- Gives a strapped-on battery pack grip and a level bed on the flat roof plate of a quadcopter.
- Datum: roof centre, nose to -x.
- Screw heads, 5.7 mm wide and 1.65 mm high, stand at (±27, ±15.3) and (77, ±12.3).
- The rear strip of a camera mount, 8.6 mm wide and up to 2.85 mm high, ends at x = -32.2. The pack may lie over it.
- Strap slots in the roof: 22 x 3.4 mm at x = 49, y = ±6.8, closing 4° each towards the tail.
- Battery leads rise through a roof notch 15 mm wide, behind x = 66.5.
- The roof is 32 mm wide in the middle and 28 mm near x = 62.
- Keep it light. 500 a year, changed when worn.

The pack must clear 2.85 mm, so the pad is 3 mm thick. Self-adhesive rubber sheet gives that height and the grip together, and needs no screws. A laser cuts the outline and engraves the top in one setting, with no die to pay for.

The engraving is a diamond pattern, lines 0.3 mm wide and deep every 2 mm, so that dust and water have somewhere to go under the pack.

The outline steps round the four middle screw heads with at least 0.6 mm to spare, and stops at x = 73, ahead of the rear ones. It starts at x = -32, just behind the mount. The strap openings start at the slots in the roof, and the tail is notched for the leads. A slot 13 mm wide and 64 mm long, open at the front, leaves two rails under the pack and saves about 3 g.

The strap comes up through the roof's slots under the pack. With plain slots in the pad it would cross the pad's top on its way out, and lift the pack's tail off the rubber by its own thickness, commonly 1.5 to 2 mm. So each strap slot is open sideways to the pad's outer edge over its full 22 mm, from x = 38 to 60. The strap lies on the roof, within the pad's 3 mm, and a neck about 9 mm wide between the openings keeps the pad in one piece.

CAD program (CadQuery, mm):

```python
"""Battery pad."""

import math
import cadquery as cq

STRAP_SLOT = (49, 6.8, 22, 3.4, -4)  # x, y, length, width, slant
PAD_T = 3
KNURL_PITCH, KNURL_W, KNURL_DEPTH = 2, 0.3, 0.3
KNURL_SLANTS, KNURL_LINES = (45, -45), 66
PAD_HALF = [(32, 0, 0), (32, 6.5, 1.5), (-32, 6.5, 0.8), (-32, 11.8, 0.8), (-23.5, 11.8, 3), (-23, 17.3, 0.8), (-12, 15, 30), (12, 15, 30), (23, 17.3, 0.8), (23.5, 11.6, 3), (30.5, 11.6, 3), (31, 17.3, 0.8),
            (43, 13.6, 30), (60, 13.2, 30), (73, 14.8, 0.8), (73, 8.6, 0.8), (65.5, 8.3, 6), (65.5, 0, 0)]


def flipped(corners):
    return [(x, -y, r) for x, y, r in reversed(corners)]


def both_sides(half):
    """The whole outline from its +y half. Sharp points on the centre line only mark where the half ends."""
    return [c for c in half if c[1] or c[2]] + flipped([c for c in half if c[1]])


def outline(corners):
    """A closed wire from corners (x, y, radius): straight lines and tangent arcs."""
    points, bends = [cq.Vector(x, y) for x, y, _ in corners], []
    for k, (_, _, radius) in enumerate(corners):
        at = points[k]
        back, on = (points[k - 1] - at).normalized(), (points[(k + 1) % len(points)] - at).normalized()
        half = back.getAngle(on) / 2
        bends.append((at + back * (radius / math.tan(half)), at + (back + on).normalized() * (radius / math.sin(half) - radius), at + on * (radius / math.tan(half)), radius))
    first = bends[0][2]
    wire = cq.Workplane("XY").moveTo(first.x, first.y)
    for start, middle, end, radius in bends[1:] + bends[:1]:
        wire = wire.lineTo(start.x, start.y)
        if radius:
            wire = wire.threePointArc((middle.x, middle.y), (end.x, end.y))
    return wire.close()


def strap_openings(x, y, length, width, slant):
    """The roof's pair of strap slots, each open past the pad's outer edge, so that the strap lies on the roof."""
    end, r = length / 2, width / 2
    opening = outline([(-end, -r, r), (end, -r, r), (end, 2 * y, 0), (-end, 2 * y, 0)]).extrude(PAD_T)
    return [
        opening.rotate((0, 0, 0), (0, 0, 1), side * slant + 90 * (1 - side)).translate((x, side * y, 0))
        for side in (1, -1)
    ]


pad = outline(both_sides(PAD_HALF)).extrude(PAD_T)
for opening in strap_openings(*STRAP_SLOT):
    pad = pad.cut(opening)

for slant in KNURL_SLANTS:
    grooves = (
        cq.Workplane("XY", origin=(0, 0, PAD_T - KNURL_DEPTH))
        .transformed(rotate=(0, 0, slant))
        .rarray(1, KNURL_PITCH, 1, KNURL_LINES)
        .rect(KNURL_PITCH * KNURL_LINES, KNURL_W)
        .extrude(KNURL_DEPTH)
    )
    pad = pad.cut(grooves)

result = pad
```
